Two feeders in each set stand tall, and each needs a post between its foot plate and its head plate. The plates are 10 mm thick and lie 140 mm apart, face to face; each has two countersunk holes for M6 screws, 14 mm either side of the post's axis along the feed direction. From that axis there is room for ±29 mm along the feed and ±20 mm across it, where sockets must reach the table bolts. The post carries about 2 kg and a shaking force of 22 N along the feed at about 135 Hz, which acts 206 mm above its lower face, with a rocking couple of about 2 N·m. The hall is dry, and 80 posts are needed a year.

The load is small. 22 N × 206 mm and the couple make 6.5 N·m, and a 55 × 30 mm section with its long side along the feed has a modulus of 15 100 mm³, so the stress is 0.4 MPa. Joining and squareness settle the shape.

I use solid S235 bar, sawn and then faced at both ends to 140 mm. A tube would be lighter, but it would need plugs or flanges to hold the screws. The solid post weighs 1.8 kg, which also steadies a tall stand.

Each end has two M6 threads, 28 mm apart. An M6 × 20 screw passes the 10 mm plate and enters by 10 mm. The thread is 14 mm deep and the drilling 17 mm, so the screw cannot bottom. Both ends are the same, so the post fits either way up. Nickel plating keeps rust off.

The model, in build123d:

```python
"""Column 55x140."""

from dataclasses import dataclass
from math import cos, radians, sin, tan
from build123d import *

TAP_DRILL = {3: 2.5, 4: 3.3, 5: 4.2, 6: 5, 8: 6.8}
CLEARANCE = {3: 3.4, 4: 4.5, 5: 5.5, 6: 6.6, 8: 9}
RUN_OUT = {3: 1.5, 4: 1.2, 5: 1.5, 6: 3}  # drilled beyond a blind thread, which itself runs two pitches or more past its screw's tip
LEAN = 15  # of the leaves, from upright
SLOPE, COS, SIN = tan(radians(LEAN)), cos(radians(LEAN)), sin(radians(LEAN))
LIMIT_PLAY = 0.8
AIR_GAP = 0.8
GAP_TRAVEL = 1  # each way, of the mount screws in their slots
NOTCH_PLAY = 1  # each side of a leaf in the base
TOP_X = 3  # middle of the top plate's rail screws
MOUNT_FACE = 18  # where the magnet's foot bears
MOUNT_SCREW_X = 24
BRACKET_T = 8  # the armature bracket's thickness
FLUX_GROOVE = (12, 4)  # width and depth, across the counterweight bar under the armature
COIL_SETBACK = (0.5, 1)  # behind the poles, clear of the feeler gauge, and ahead of the core's yoke
COIL_SOLE = 1.5
CLIP_BORE = 4  # the P-clip squeezes the sheath by a fifth
CLIP_T = 1.2
LUG_REACH = 14
LUG_D = 4.2
BOND_BEND = 9
BOND_RUN = LUG_REACH + BOND_BEND  # from a lug's screw to where its wire stands upright
COUNTER_BOND = (-26, -4)  # the screw under the counterweight bar
TOP_BOND = (4.5, 8.5)  # the screw on the armature bracket: its y, and how far it lies under the magnet's axis
BOND_TURNS = (35, 215)  # of the two lugs under the base
COVER_T = 2
COVER_INSET = 19  # screws from the rail's ends and from the butt joint
NOTCH_L = 18  # room for the host's sensors
BLADE_T, BLADE_SLOT = 10, 2  # a rail that stands on edge: its thickness, and the slot behind its strips
RAIL_FOOT = (116, 34, 6)  # the plate under it
BLADE_PITCH = 100
PLATE_T = 10
COLUMN_SCREW = (6, 20)
COLUMN_PITCH = 28
COLUMN_THREAD = 14


@dataclass(frozen=True)
class Drive:
    """A size of drive. Its origin is the middle of the base plate's top; its pieces are drawn in place."""
    size: int
    height: float
    base_l: float
    base_w: float
    base_t: float  # the counterweight bar is as thick
    level_pitch: tuple
    level_screw: tuple  # screws are (thread, length)
    limit_screw: tuple
    earth_x: float  # of the host's earth screw
    top_l: float
    top_w: float
    top_t: float
    shoulder: float  # from the left upper bolt row, along the seat, to the top plate's nose
    rail_xs: tuple  # screw rows, from their middle
    rail_y: float
    rail_h: float
    rail_screw: tuple
    rail_entry: float  # of that screw in the top plate
    rail_thread: float
    rail_pin_xs: tuple
    span: float  # between the spring seats
    lean_x: float  # middle of that span at z = 0
    bar_z: float
    upper_z: float  # upper bolt row
    side_z: tuple
    side_t: float
    side_pitch: float
    side_screw: tuple
    side_thread: float
    window: tuple  # over the air gap: width, height, z
    lead_x: float  # of the bush
    lead_z: float
    outlet_y: float  # at which the lead leaves the coil
    clip_at: tuple  # the coil's screw that holds the clip
    clip_turn: float  # the way that the clip's legs point
    leaf_w: float
    leaf_t: float
    shim_t: float  # isolation leaves and spacers
    clamp_h: float
    clamp_t: float
    bolt_pitch: float
    pack_bolt: tuple
    base_bolt: tuple
    bolt_thread: float
    block_h: float  # the top plate's two spring seats
    block_l: float  # of the right one
    armature_t: float
    armature_w: float
    armature_pitch: float
    armature_screw: tuple
    axis_z: float  # of the magnet
    core: tuple  # E core: height, depth, stack
    core_leg: float
    core_window: tuple  # depth, height
    coil_bolt: tuple  # two come up through the counterweight bar, and draw the coil's body down on it
    coil_bolt_at: tuple  # of one; the other is its mirror image
    foot: tuple  # the magnet's: thickness, width, height
    foot_pitch: float
    foot_screw: tuple
    mount_l: float
    mount_h: float
    mount_z: float
    mount_pitch: float
    mount_screw: tuple
    mount_thread: float
    hertz: float  # pulls a second, nominal
    amps: float
    turns: int
    pull: float  # newtons at the peak
    grams: tuple  # core, coil, armature
    payload: float  # kg of parts on the rail

    def middle(self, z):
        return self.lean_x + z * SLOPE

    def seat_x(self, end, z):
        return self.middle(z) + end * self.span / 2

    def seat(self, end, z):
        """The spring seat at height z, at the left (-1) or right (1) end: x across the drive, z out of the face."""
        return Plane((self.seat_x(end, z), 0, z), x_dir=(0, end, 0), z_dir=(end * COS, 0, -end * SIN))

    def slanted(self, z0, z1):
        """Side view of what reaches from seat to seat between two heights."""
        return [(self.seat_x(end, z), z) for end, z in ((-1, z0), (1, z0), (1, z1), (-1, z1))]

    lower_z = property(lambda d: -d.base_t / 2)
    top_z = property(lambda d: d.height - d.base_t)
    under_z = property(lambda d: d.top_z - d.top_t)
    block_z = property(lambda d: d.under_z - d.block_h)
    notch_w = property(lambda d: d.leaf_w + 2 * NOTCH_PLAY)
    pole_x = property(lambda d: MOUNT_FACE - d.foot[0] - d.core[1])
    bracket_x = property(lambda d: d.pole_x - AIR_GAP - d.armature_t)
    block_x = property(lambda d: d.seat_x(1, d.upper_z) - d.block_l)
    leg_x = property(lambda d: d.bracket_x - BRACKET_T)
    bar_top = property(lambda d: d.bar_z + d.base_t / 2)
    sole_z = property(lambda d: d.bar_top + COIL_SOLE)
    coil_x = property(lambda d: d.pole_x + COIL_SETBACK[0])
    coil_end = property(lambda d: d.pole_x + d.core_window[0] - COIL_SETBACK[1])
    coil_holes = property(lambda d: [(d.coil_bolt_at[0], side * d.coil_bolt_at[1]) for side in (-1, 1)])
    mount_back = property(lambda d: MOUNT_FACE + d.mount_l)
    outlet = property(lambda d: (d.outlet_y, d.sole_z + CLIP_T + CLIP_BORE / 2))
    groove_x = property(lambda d: d.bracket_x + d.armature_t / 2)
    grooved = property(lambda d: d.axis_z - d.core[0] / 2 - d.bar_top < FLUX_GROOVE[1])
    bracket_holes = property(lambda d: [(d.bracket_x - BRACKET_T / 2, y) for y in pair(d.armature_pitch)])
    rail_holes = property(lambda d: [(TOP_X + x, y) for x in d.rail_xs for y in (-d.rail_y, d.rail_y)])
    side_holes = property(lambda d: [(d.middle(d.bar_z) + k * d.side_pitch, d.bar_z) for k in (-1, 0, 1)])
    mount_holes = property(lambda d: [(MOUNT_SCREW_X, d.mount_z + z) for z in pair(d.mount_pitch)])
    rail_pins = property(lambda d: [(x, 0) for x in d.rail_pin_xs])
    top_bond = property(lambda d: (TOP_BOND[0], d.axis_z - TOP_BOND[1]))
    drops = property(lambda d: [(COUNTER_BOND[0] + BOND_RUN, COUNTER_BOND[1]), (d.leg_x - LUG_D / 2, TOP_BOND[0])])  # where the bonding wires pass the base
    bond_holes = property(lambda d: [(x - BOND_RUN * cos(radians(turn)), y - BOND_RUN * sin(radians(turn))) for (x, y), turn in zip(d.drops, BOND_TURNS)])
    limit_hole = property(lambda d: d.limit_screw[0] + 2 * LIMIT_PLAY)
    nose_x = property(lambda d: d.seat_x(1, d.top_z) - d.top_l)
    shoulder_z = property(lambda d: d.upper_z + d.shoulder * COS)
    window_at = property(lambda d: (d.pole_x - AIR_GAP / 2, d.window[2]))
    mount_slot = property(lambda d: (d.mount_screw[0] + 2 * GAP_TRAVEL, CLEARANCE[d.mount_screw[0]]))


SMALL = Drive(
    size=100, height=70, base_l=104, base_w=55, base_t=10, level_pitch=(90, 43), level_screw=(5, 70),
    top_l=96, top_w=34, top_t=5, shoulder=5, rail_xs=(-32.5, -25.5, 32.5), rail_y=10.5, rail_h=8, rail_screw=(3, 12),
    span=80, lean_x=-4, bar_z=17, upper_z=47,
    side_z=(8, 53), side_t=6, side_pitch=28, side_screw=(4, 10), side_thread=6.5, window=(6, 14, 36), lead_x=34.5, lead_z=27,
    leaf_w=32, clamp_h=9, clamp_t=4, bolt_pitch=17, pack_bolt=(4, 12), base_bolt=(4, 10),
    leaf_t=0.5, shim_t=0.3, bolt_thread=8.5, limit_screw=(6, 25),  # resonance at 139 to 149 Hz, by the rail's mass; driven 4% under it
    rail_entry=4.5, rail_thread=5.5, rail_pin_xs=(-35, 28), earth_x=20,
    block_h=13, block_l=16,  # upper spring seats
    armature_t=5, armature_w=20, armature_pitch=11, armature_screw=(3, 12),  # armature
    axis_z=39, core=(30, 20, 16), core_leg=7, core_window=(16.5, 8), foot=(4, 31, 12), foot_pitch=25, foot_screw=(3, 12),  # magnet
    coil_bolt=(3, 14), coil_bolt_at=(6, 12),  # its coil
    mount_l=12, mount_h=22, mount_z=40.5, mount_pitch=15, mount_screw=(4, 12), mount_thread=7,  # its mount
    outlet_y=-12.5, clip_at=(24.5, 7.5), clip_turn=180,  # the lead's way
    hertz=140, amps=0.05, turns=6400, pull=15, grams=(52, 40, 23), payload=0.05)  # ratings
LARGE = Drive(
    size=140, height=99, base_l=140, base_w=75, base_t=12, level_pitch=(125, 60), level_screw=(6, 80),
    top_l=132, top_w=45, top_t=6, shoulder=12.5, rail_xs=(-50, -36, 50), rail_y=14, rail_h=10, rail_screw=(4, 14),
    span=110, lean_x=-9, bar_z=26, upper_z=68,
    side_z=(17, 79), side_t=8, side_pitch=36, side_screw=(5, 16), side_thread=11, window=(7, 14, 59), lead_x=42, lead_z=45,
    leaf_w=40, clamp_h=12, clamp_t=6, bolt_pitch=23, pack_bolt=(5, 16), base_bolt=(5, 14),
    leaf_t=0.8, shim_t=0.4, bolt_thread=10, limit_screw=(6, 35),  # resonance at 126 to 130 Hz; driven 6% under it
    rail_entry=5.5, rail_thread=7.5, rail_pin_xs=(-48, 44), earth_x=0,
    block_h=19, block_l=15,  # upper spring seats
    armature_t=6, armature_w=28, armature_pitch=16, armature_screw=(4, 12),  # armature
    axis_z=58, core=(41, 27, 24), core_leg=13, core_window=(21, 8), foot=(6, 41, 16), foot_pitch=33, foot_screw=(4, 20),  # magnet
    coil_bolt=(3, 16), coil_bolt_at=(-8.5, 17),  # its coil
    mount_l=20, mount_h=35, mount_z=58, mount_pitch=26, mount_screw=(5, 16), mount_thread=9,  # its mount
    outlet_y=-18, clip_at=(22, -8), clip_turn=90,  # the lead's way
    hertz=120, amps=0.11, turns=3500, pull=40, grams=(170, 122, 52), payload=0.1)  # ratings
SUNK_SCREW = (4, 10)  # holds a rail whose covers lie over its screws
FOOT_SCREW = (3, 10)  # holds the foot of a rail that stands on edge


@dataclass(frozen=True)
class Rail:
    """A rail lying flat, about the middle of its underside, with the covers on its -y wall."""
    drive: Drive
    length: float
    width: float
    over: float  # x of the middle of the top plate's screws
    cover_w: float
    channel: tuple  # its walls' y
    edge: float = 4.5  # cover screws from the cover's edge
    rows: tuple = (0, -1)  # which of the top plate's screw rows it uses
    sides: tuple = (-1, 1)  # walls that are screwed down
    notches: tuple = ()  # x and length
    notch_depth: float = 8
    on_edge: bool = False  # it stands on a foot plate, covers to the front, and carries flat parts upright
    sights: tuple = ()  # sensor holes in the covers: x, y, diameter
    sensor_xs: tuple = ()  # tapped for sensor brackets
    sunk: bool = False  # its screws lie under the covers
    inlet: int = 1  # the end at which parts enter; at -1 the rail lies end for end on its drive

    height = property(lambda r: BLADE_T if r.on_edge else r.drive.rail_h)
    floor = property(lambda r: r.height - BLADE_SLOT if r.on_edge else r.height / 2)
    screw = property(lambda r: SUNK_SCREW if r.sunk else FOOT_SCREW if r.on_edge else r.drive.rail_screw)
    screw_z = property(lambda r: RAIL_FOOT[2] if r.on_edge else r.screw[1] - r.drive.rail_entry)  # where the heads bear
    pin_xs = property(lambda r: [r.over + r.inlet * (x - TOP_X) for x in r.drive.rail_pin_xs])
    beam_z = property(lambda r: (r.floor + r.height) / 2)
    cover_y = property(lambda r: -r.width / 2)
    stance = property(lambda r: Pos(0, (r.height + COVER_T) / 2, RAIL_FOOT[2] + r.width / 2) * Rot(90, 0, 0) if r.on_edge else Pos())
    blade_holes = property(lambda r: [(r.over + x, COVER_T / 2) for x in pair(BLADE_PITCH)])
    mount_holes = property(lambda r: [(r.over + r.drive.rail_xs[k], side * r.drive.rail_y) for k in r.rows for side in r.sides])
    cover_holes = property(lambda r: sorted((end * x, r.cover_y + r.edge) for end in (-1, 1) for x in (COVER_INSET, r.length / 2 - COVER_INSET)))
    sensor_holes = property(lambda r: [(x, r.cover_y + r.edge) for x in r.sensor_xs])


RAILS = {
    "A": Rail(SMALL, 238, 37, over=44, cover_w=23, channel=(-6, 6), notches=((-55, NOTCH_L), (52, NOTCH_L)), notch_depth=7),
    "B": Rail(SMALL, 242, 37, over=21, cover_w=22, channel=(-6, 6)),
    "C": Rail(SMALL, 208, 20, over=19, cover_w=16, channel=(2, 12), edge=7, on_edge=True,
              sights=((-75, 4.5, 4), (55, 4.5, 4)), sensor_xs=(-59, 38)),
    "D": Rail(SMALL, 222, 31, over=14, cover_w=17, channel=(-5, 5), rows=(1, -1)),
    "E": Rail(LARGE, 286, 40, over=14, cover_w=29, channel=(-9, 16.5), sides=(-1,), sunk=True),
    "F": Rail(LARGE, 323, 40, over=-17, cover_w=23, channel=(-8.5, 8.5), edge=6, inlet=-1),
    "G": Rail(SMALL, 196, 31, over=32.5, cover_w=17, channel=(-5, 5), notches=((-55, NOTCH_L), (42, NOTCH_L))),
    "H": Rail(LARGE, 292, 40, over=25, cover_w=29, channel=(-9, 16.5), rows=(1, -1), sides=(-1,), sunk=True,
              sights=((-127, 3, 4.5), (40, 3, 4.5)), sensor_xs=(-105, 63)),
    "J": Rail(LARGE, 319, 40, over=60, cover_w=23, channel=(-8.5, 8.5), edge=6, notches=((-34, NOTCH_L), (85, 12)), notch_depth=9, inlet=-1),
}


@dataclass(frozen=True)
class Pedestal:
    """A foot and a head plate, on a column or, without one, on four studs."""
    name: str
    foot: tuple
    slot: tuple  # mirrored about both axes: two slots, or four if it lies off both
    head: tuple
    column: tuple = ()


NARROW = Pedestal("narrow", foot=(58, 106), slot=(0, 35), head=(SMALL.base_l, SMALL.base_w), column=(55, 30))
DEEP = Pedestal("deep", foot=(75, 150), slot=(0, 60), head=(LARGE.base_l, LARGE.base_w), column=(75, 65))
WIDE = Pedestal("wide", foot=(131, 95), slot=(51, 19), head=DEEP.head, column=DEEP.column)
LOW = Pedestal("low", foot=(138, 130), slot=(22, 45.5), head=(138, 128))  # the far slots are reached from above; the near ones take ISO 4017 M8 x 20 bolts, which go in upright between the plates


@dataclass(frozen=True)
class Feeder:
    """A feeder where it stands: A to C at the back, D to F in the middle, G to J in front."""
    letter: str
    at: tuple
    heading: float
    pedestal: Pedestal
    head_z: float  # top of the head plate
    base_z: float  # top of the base plate
    lead: tuple  # its way from the bush, in the drive's frame; the terminals point at the last place
    facing: int = 1  # at -1 the drive stands end for end on its pedestal

    rail = property(lambda f: RAILS[f.letter])
    drive = property(lambda f: f.rail.drive)
    column_h = property(lambda f: f.head_z - 2 * PLATE_T)
    floor = property(lambda f: Pos(*f.at) * Rot(0, 0, f.heading))
    frame = property(lambda f: f.floor * Pos(0, 0, f.base_z) * Rot(0, 0, 180 * (f.facing < 0)))
    rail_frame = property(lambda f: f.frame * Pos(TOP_X, 0, f.drive.top_z) * Rot(0, 0, 180 * (f.rail.inlet < 0)) * Pos(-f.rail.over, 0))


FEEDERS = {feeder.letter: feeder for feeder in (
    Feeder("A", (-246, 114), -4, NARROW, 160, 208, ((33, 50, 27), (27, 90, 27), (11, 130, 27), (-9, 159, 27), (-27, 183, 27))),
    Feeder("B", (76, 143), 0, NARROW, 160, 210, ((29, 50, 27), (11, 72, 27), (-22, 91, 27), (-47, 110, 27), (-58, 135, 27), (-62, 165, 27))),
    Feeder("C", (389, 156), 2.5, NARROW, 85, 134, ((37, 50, 27), (41, 82, 27), (30, 101, 27), (8, 107, 27), (-22, 110, 27))),
    Feeder("D", (-377, -20), 0, NARROW, 100, 150, ((23, 45, 27), (-14, 73, 27), (-65, 119, 27), (-84, 143, 27), (-104, 163, 27), (-130, 180, 27))),
    Feeder("E", (-72, -33), -3, DEEP, 90, 148, ((45, 54, 44), (38, 74, 34), (18, 78, 14), (4, 74, -2), (-14, 64, -24))),
    Feeder("F", (381, -12), 0.5, LOW, 49, 67, ((49, 60, 44), (38, 78, 41), (-9, 70, 32), (-39, 63, 25))),
    Feeder("G", (-349, -213), -1, NARROW, 90, 143, ((26, 44, 27), (15, 73, 27), (-5, 87, 27), (-23, 77, 27), (-27, 64, 27), (-26, 33, 27))),
    Feeder("H", (-58, -213), 1.5, WIDE, 125, 183, ((46, 57, 43), (29, 86, 32), (17, 105, 25), (-7, 121, 18))),
    Feeder("J", (408, -223), 0, LOW, 49, 67, ((45, 52, 30), (50, 63, 0), (47, 79, -38), (34, 103, -60), (13, 128, -64), (-5, 145, -64), (-28, 165, -64)), facing=-1),
)}
UP = (Align.CENTER, Align.CENTER, Align.MIN)
DOWN = (Align.CENTER, Align.CENTER, Align.MAX)


def pair(pitch):
    return (-pitch / 2, pitch / 2)


def across(pitch):
    return [(x, 0) for x in pair(pitch)]


def blind_thread(size, depth):
    """A tapped hole under each of the current locations."""
    Cylinder(size / 2, depth, align=DOWN, mode=Mode.SUBTRACT)
    Cylinder(TAP_DRILL[size] / 2, depth + RUN_OUT[size], align=DOWN, mode=Mode.SUBTRACT)


f = FEEDERS["A"]

with BuildPart() as column:
    Box(*f.pedestal.column, f.column_h, align=UP)
    with Locations(Pos(0, 0, f.column_h), Rot(180, 0, 0)), Locations(*across(COLUMN_PITCH)):
        blind_thread(COLUMN_SCREW[0], COLUMN_THREAD)

result = column.part
```
